Four motor drivers sit in the dry tail of an underwater vehicle and need one carrier. Each is a 64 x 60 mm circuit board on four M3 standoffs, spaced 56 x 52 mm.

The carrier mounts on the flat end of an 80 mm square hub on the hull's axis, with four M5 threads on a 64 mm square. On each of the hub's four sides a motor bracket ends flush with that face, 56 mm wide and out to 69 mm from the axis, so nothing may stand out behind the carrier there; the standoffs' studs are 6 mm long. The hub has a 50 mm bore, and four M5 cap screws at 17 mm radius inside it must stay within reach. The hull leaves a radius of 150 mm. Cables pass lengthwise, in mm across and up from the axis, at 45/45 (4 mm thick), -58/56 (12 mm) and -88/50 (4 mm); each driver's own motor leads also come from behind. Six a year.

Four boards round a hub, with cables passing between them, suggest a cross. A full disc would need slots for every lead and would have to be threaded over them.

Two crossing bars, 240 x 78 mm, give each board an arm of its own, with its centre 84 mm from the axis. The corners reach 126 mm, well inside the 150 mm radius. The nearest cable, 45 mm from the arms' centrelines and 4 mm thick, passes the arm's edge with 4 mm to spare.

The plate is 5052 sheet, laser-cut, which needs no tool. At 6 mm it is thick enough to tap M3 for the standoffs, so no nuts are needed behind it. A 50 mm hole matches the hub's bore and leaves the inner screws within reach of a long key. Four 5.5 mm holes take the mounting screws. All outer and inner corners are rounded to 4 mm.

The part in FreeCAD (millimetres):

```python
"""Driver plate. A cross for the four fin drivers; the cables pass between its arms."""

import FreeCAD as App
import Part
from FreeCAD import Vector

HUB_BORE = 50
HUB_CORNER = 32
DRIVER_T, DRIVER_HALF, DRIVER_REACH, DRIVER_BOARD_R = 6, 39, 120, 84
SERVO_BOARD, BOARD_EDGE = (64, 60), 4
CLEAR = {3: 3.4, 4: 4.5, 5: 5.5, 6: 6.6, 8: 9, 10: 11}


def bore(places, d, deep):
    """A hole down from each place."""
    return [Part.makeCylinder(d / 2, deep, p, Vector(0, 0, -1)) for p in places]


def spaced(count, start=0):
    return [start + 360 * k / count for k in range(count)]


def corners(size, edge):
    return [(sx * (size[0] / 2 - edge), sy * (size[1] / 2 - edge)) for sx in (-1, 1) for sy in (-1, 1)]


SERVO_HOLES = corners(SERVO_BOARD, BOARD_EDGE)
DRIVER_PLACES = [
    App.Placement(Vector(0, 0, 0), App.Rotation(Vector(0, 0, 1), a))
    * App.Placement(Vector(DRIVER_BOARD_R, 0, 0), App.Rotation())
    for a in spaced(4, 180)
]

plate = Part.makeBox(2 * DRIVER_REACH, 2 * DRIVER_HALF, DRIVER_T, Vector(-DRIVER_REACH, -DRIVER_HALF, 0))
plate = plate.fuse(
    Part.makeBox(2 * DRIVER_HALF, 2 * DRIVER_REACH, DRIVER_T, Vector(-DRIVER_HALF, -DRIVER_REACH, 0))
).removeSplitter()
plate = plate.makeFillet(4, [e for e in plate.Edges if e.BoundBox.ZLength > DRIVER_T / 2])

holes = bore([Vector(0, 0, DRIVER_T)], HUB_BORE, DRIVER_T)
holes += bore(
    [Vector(x, y, DRIVER_T) for x in (-HUB_CORNER, HUB_CORNER) for y in (-HUB_CORNER, HUB_CORNER)],
    CLEAR[5], DRIVER_T,
)
holes += bore(
    [place.multVec(Vector(x, y, DRIVER_T)) for place in DRIVER_PLACES for x, y in SERVO_HOLES],
    3, DRIVER_T,
)

result = plate.cut(holes)
Part.show(result)
```
